- Main circuit board of a two-stick radio; 10,000 a year.
- Datum: x = 0 central, y up from the grips' tips.
- Gimbal terminal blocks stand at board level, 39.4 apart about x = 0, from y = 54.5 to 65.5.
- Lower wall's inner face at y = 20.5, relieved to 19.9 for 15 mm about x = -7. Upper wall at y = 95.
- Shell bosses for 2 mm screws: (±16, 24.4), (±14.5, 87.5).
- USB-C socket, mouth at (-7, 19): legs 4.32 to each side, 2.6 and 6.78 behind the mouth; pegs 2.89 to each side, 6.28 behind.
- Slide switches, three pins 2.5 apart: centred at (±7.7, 45.6) along y and (8, 23.6) along x.
- Cell lead: two wires 2 apart at y = 77.
- Thumbs press 3.5 N at (0, 60.4) and (±9.5, 32); plugs push on the socket.

The terminal blocks set the width: 39 mm leaves 0.2 mm on each side. The board runs from y = 21.2 to 92 in 1.6 mm FR4, with four 2.2 mm holes for the shell's screws.

The USB socket needs one exception to the plain rectangle. Its front leg slots are 1.4 mm long and centred at y = 21.6, so they begin at 20.9, beyond the board's edge. A lip, about 11 mm wide at its tip, carries the board on to y = 20.2, inside the relief in the wall. The four legs go through slots and two pegs locate the socket, so the pushing of plugs goes into the board and not only into the contacts' solder.

The slide switches also stand on through pins, in 0.9 mm holes, because thumbs push them sideways. The cell's lead has two 0.8 mm holes.

The part in CadQuery (millimetres):

```python
"""Radio board."""

import cadquery as cq

M2_CLEAR = 2.2
BOARD_SCREWS = [(s * x, y) for x, y in ((16, 24.4), (14.5, 87.5)) for s in (1, -1)]
RADIO_BOARD_W = 39
RADIO_BOARD_FROM = 21.2
RADIO_BOARD_TO = 92
RADIO_BOARD_T = 1.6
SLIDE_X = 7.7
SLIDE_Y = 45.6
POWER_SWITCH = (8, 23.6)
USB_X = -7
USB_MOUTH = 19
USB_LEG_X, USB_LEGS, USB_SLOT, USB_PEG, USB_PEG_HOLE = 4.32, ((2.6, 1.4), (6.78, 1.7)), 0.6, (2.89, 6.28), 0.65  # from its mouth; a leg is (y, length of its slot)
USB_LIP_W, USB_LIP_Y = 12, 20.2  # the board reaches into the wall, under the front legs
CELL_PADS_Y = 77
CELL_PITCH = 2
CELL_HOLE = 0.8
SWITCH_PITCH = 2.5
SWITCH_HOLE = 0.9


def usb_holes():
    """For the four legs and two pegs of a USB socket whose mouth is at the origin."""
    holes = (
        cq.Workplane("XY")
        .pushPoints([(side * USB_PEG[0], USB_PEG[1]) for side in (1, -1)])
        .circle(USB_PEG_HOLE / 2)
        .extrude(RADIO_BOARD_T)
    )
    for y, length in USB_LEGS:
        holes = holes.union(
            cq.Workplane("XY")
            .pushPoints([(side * USB_LEG_X, y) for side in (1, -1)])
            .slot2D(length, USB_SLOT, 90)
            .extrude(RADIO_BOARD_T)
        )
    return holes


lip_depth = RADIO_BOARD_FROM - USB_LIP_Y
lip = (
    cq.Workplane("XY")
    .polyline([
        (USB_X - USB_LIP_W / 2, USB_LIP_Y),
        (USB_X + USB_LIP_W / 2, USB_LIP_Y),
        (USB_X + USB_LIP_W / 2 + lip_depth, RADIO_BOARD_FROM),
        (USB_X - USB_LIP_W / 2 - lip_depth, RADIO_BOARD_FROM),
    ])
    .close()
    .extrude(RADIO_BOARD_T)
)

board = (
    cq.Workplane("XY")
    .center(0, (RADIO_BOARD_FROM + RADIO_BOARD_TO) / 2)
    .rect(RADIO_BOARD_W, RADIO_BOARD_TO - RADIO_BOARD_FROM)
    .extrude(RADIO_BOARD_T)
    .edges("|Z")
    .fillet(2)
    .union(lip)
    .edges("|Z")
    .edges(cq.selectors.BoxSelector(
        (USB_X - USB_LIP_W / 2 - 2, USB_LIP_Y - 1, -1),
        (USB_X + USB_LIP_W / 2 + 2, RADIO_BOARD_FROM + 0.1, RADIO_BOARD_T + 1),
    ))
    .fillet(1)
)

board = board.cut(usb_holes().translate((USB_X, USB_MOUTH, 0)))

switch_pins = [
    point
    for k in (-1, 0, 1)
    for point in (
        (SLIDE_X, SLIDE_Y + k * SWITCH_PITCH),
        (-SLIDE_X, SLIDE_Y + k * SWITCH_PITCH),
        (POWER_SWITCH[0] + k * SWITCH_PITCH, POWER_SWITCH[1]),
    )
]

for points, diameter in (
    ([(s * CELL_PITCH / 2, CELL_PADS_Y) for s in (1, -1)], CELL_HOLE),
    (BOARD_SCREWS, M2_CLEAR),
    (switch_pins, SWITCH_HOLE),
):
    board = board.faces(">Z").workplane(origin=(0, 0, 0)).pushPoints(points).hole(diameter)

result = board
```
